Users lead four air hoses along a robot's arm to their gripper. Near the elbow a clamp bar holds them, well out to the side and below a motor. A bracket is wanted between arm and bar.

- The arm offers a level pad facing down, 84 mm wide, with two M8 threads 50 mm apart. Their midpoint is the datum.
- The pad ends 15 mm from the datum toward the bar.
- The bar is 165 mm long and hangs under the bracket, parallel to the line of the M8 threads and 207 mm from it. Two M6 screws from above, 146 mm apart, hold it.
- The arm's body comes to 3 mm above the pad's level, so the bracket must not rise there.
- The hoses tug with up to 200 N, up or down.
- Dusty workshop, 200 a year.

Pad and bar lie at one level and the space above is taken, so the bracket is a flat plate. I laser-cut it from 6 mm mild steel and powder-coat it.

Pushed up, it works as a cantilever from the pad's edge. 200 N at 192 mm make 38 N m, and across a width of 84 mm and 6 mm of thickness that is 76 MPa. Pulled down, it comes away from that edge and hangs from the M8 screws. 200 N at 207 mm make 41 N m, and the two 9 mm holes leave 66 mm of width, so that is 105 MPa, less than half of the 235 MPa at which mild steel yields. The end gives by about 1 mm upward and 1.5 mm downward, which hoses do not mind.

At the arm the plate is as wide as the pad, 84 mm. Further out it widens to 168 mm, so that it backs the clamp bar over its whole length and takes the M6 screws 146 mm apart. The slanted sides between the two widths avoid a sharp step, and the corners are rounded to 6 mm so that no hose catches on a point. The laser leaves the plate's edges square, and these would still chafe a hose, so they are rounded by 1 mm all round, above and below, before coating. That takes less than 1% off the plate's strength, and leaves a flat 166 mm long for the 165 mm bar. All holes are plain, 9 mm for the M8 screws and 6.6 for the M6.

The model, in build123d:

```python
"""Hose plate, the way up that it hangs. The datum between the M8 threads is at (0, 45, 6), on the upper face, and the bar lies toward -Y."""

from build123d import *

CLEAR = {3: 3.4, 4: 4.5, 5: 5.5, 6: 6.6, 8: 9, 10: 11, 12: 13.5, 16: 17.5, 24: 25}
HOSE_PLATE_T = 6
HOSE_PLATE_EDGE = 1  # rounding of the laser's square edges, which would chafe the hoses
HOSE_PLATE_SCREWS = [(-25, 45), (25, 45)]
HOSE_BAR_Y = -162


def grid(dx, dy, nx=2, ny=2, at=(0, 0)):
    return [(at[0] + (i - (nx - 1) / 2) * dx, at[1] + (j - (ny - 1) / 2) * dy) for i in range(nx) for j in range(ny)]


HOSE_BAR_SCREWS = grid(146, 0, ny=1)

with BuildPart() as plate:
    with BuildSketch() as outline:
        Polygon((-84, HOSE_BAR_Y - 12), (84, HOSE_BAR_Y - 12), (84, -40), (42, 20), (42, 60), (-42, 60), (-42, 20), (-84, -40), align=None)
        fillet(outline.vertices(), 6)
        with Locations(HOSE_PLATE_SCREWS):
            Circle(CLEAR[8] / 2, mode=Mode.SUBTRACT)
        with Locations([(x, HOSE_BAR_Y) for x, _ in HOSE_BAR_SCREWS]):
            Circle(CLEAR[6] / 2, mode=Mode.SUBTRACT)
    extrude(amount=HOSE_PLATE_T)
    fillet([edge for face in plate.faces().filter_by(Axis.Z) for edge in face.outer_wire().edges()], HOSE_PLATE_EDGE)  # the holes stay plain

result = plate.part
```
